Design the seat that locates one battery on a flat plate inside a mobile robot. Each robot has four, so we need 20 a year.

The battery is 151 x 94 mm in plan, 65 mm high, weighs 2.65 kg and has edges bevelled 1.5 mm. Datum: the centre of its footprint, x along the 151 mm side. Its terminals stick out of the long side at y = +47, the lowest about 12 mm above its base, and that side must stay open.

The plate has M4 threads at x = ±85, y = 37. A strap 25 mm wide runs over the battery and through slots in the plate at x = 0, y = ±49.5; it holds the battery down. Your part stops it sliding along x and towards -y. Hard driving at 7 m/s² pushes it sideways with about 19 N. Over two of the four, the next plate lies only 73 mm above this one. The robot opens on the terminal side, and the battery must come out there without bending anything.

The strap holds the battery down, so the tray only has to fix its place. A flat sheet with low lips does that: one lip at each end and two along the back. The terminal side has none.

The lips rise to 12 mm from the tray's underside and stand 0.5 mm off the battery. Where the next plate is 73 mm up, the battery has only 6.5 mm to rise, too little to clear the 10.5 mm of lip beside it. It therefore slides out towards +y, where no lip stands in its way. Their inside bend radius of 1.5 mm fits the battery's bevel. The two back lips leave 40 mm between them for the 25 mm strap.

Two ears, 20 mm wide, reach out to x = ±92 beside the end lips. They put the 4.5 mm screw holes at x = ±85, clear of the battery, so the screw heads do not lift it.

With only 19 N to resist, 1.5 mm aluminium 5052-H32 is enough. It is laser-cut and bent on the brake, with all four lips turned up the same way.

The part in FreeCAD (millimetres):

```python
"""Battery tray."""

import math

import FreeCAD as App
import Part
from FreeCAD import Vector

BATTERY_L = 151
BATTERY_W = 94
TRAY_T, TRAY_PLAY, TRAY_LIP, TRAY_EAR, TRAY_EAR_W = 1.5, 0.5, 9, 92, 20
TRAY_SCREW_XY, TRAY_END_LIP, TRAY_BACK_LIP = [(-85, 37), (85, 37)], (-40, 23), (20, 68)
TRAY_END, TRAY_BACK = BATTERY_L / 2 + TRAY_PLAY - TRAY_T, BATTERY_W / 2 + TRAY_PLAY - TRAY_T  # where the bends begin
CLEAR = {3: 3.4, 4: 4.5, 5: 5.5, 6: 6.6, 8: 9, 10: 10.5}
SIDES = (-1, 1)


def through(shape, *tables):
    """Holes along z, by diameter."""
    for table in tables:
        for d, points in table.items():
            for x, y in points:
                shape = shape.cut(Part.makeCylinder(d / 2, TRAY_T + 2, Vector(x, y, -1)))
    return shape


def strip_section(flat, radius, height, t):
    """The section of a strip bent up by 90 degrees, in the XZ plane."""
    outer = radius + t
    end = flat + outer
    c = math.sqrt(0.5)
    start_low, start_high = Vector(0, 0, 0), Vector(0, 0, t)
    bend_low, bend_high = Vector(flat, 0, 0), Vector(flat, 0, t)
    leg_out, leg_in = Vector(end, 0, outer), Vector(end - t, 0, outer)
    top_out, top_in = Vector(end, 0, outer + height), Vector(end - t, 0, outer + height)
    middle_out = Vector(flat + outer * c, 0, outer - outer * c)
    middle_in = Vector(flat + radius * c, 0, outer - radius * c)
    edges = [
        Part.LineSegment(start_low, bend_low).toShape(),
        Part.Arc(bend_low, middle_out, leg_out).toShape(),
        Part.LineSegment(leg_out, top_out).toShape(),
        Part.LineSegment(top_out, top_in).toShape(),
        Part.LineSegment(top_in, leg_in).toShape(),
        Part.Arc(leg_in, middle_in, bend_high).toShape(),
        Part.LineSegment(bend_high, start_high).toShape(),
        Part.LineSegment(start_high, start_low).toShape(),
    ]
    return Part.Face(Part.Wire(edges))


def place_lip(x, y, angle, width):
    """A lip of the given width, centred on its place and turned about z."""
    solid = lip.translated(Vector(0, -width / 2, 0)).extrude(Vector(0, width, 0))
    place = App.Placement(Vector(x, y, 0), App.Rotation(Vector(0, 0, 1), angle))
    return solid.transformed(place.toMatrix())


lip = strip_section(TRAY_T, TRAY_T, TRAY_LIP, TRAY_T)

part = Part.makeBox(
    2 * (TRAY_END - TRAY_T), BATTERY_W / 2 + TRAY_BACK - TRAY_T, TRAY_T,
    Vector(TRAY_T - TRAY_END, TRAY_T - TRAY_BACK, 0),
)
ears = Part.makeBox(2 * TRAY_EAR, TRAY_EAR_W, TRAY_T, Vector(-TRAY_EAR, BATTERY_W / 2 - TRAY_EAR_W, 0))

lips = []
for side in SIDES:
    lips.append(place_lip(side * (TRAY_END - TRAY_T), sum(TRAY_END_LIP) / 2, 90 - 90 * side, TRAY_END_LIP[1] - TRAY_END_LIP[0]))
    lips.append(place_lip(side * sum(TRAY_BACK_LIP) / 2, TRAY_T - TRAY_BACK, -90, TRAY_BACK_LIP[1] - TRAY_BACK_LIP[0]))

part = part.multiFuse([ears] + lips).removeSplitter()
part = through(part, {CLEAR[4]: TRAY_SCREW_XY})

result = part
Part.show(result)
```
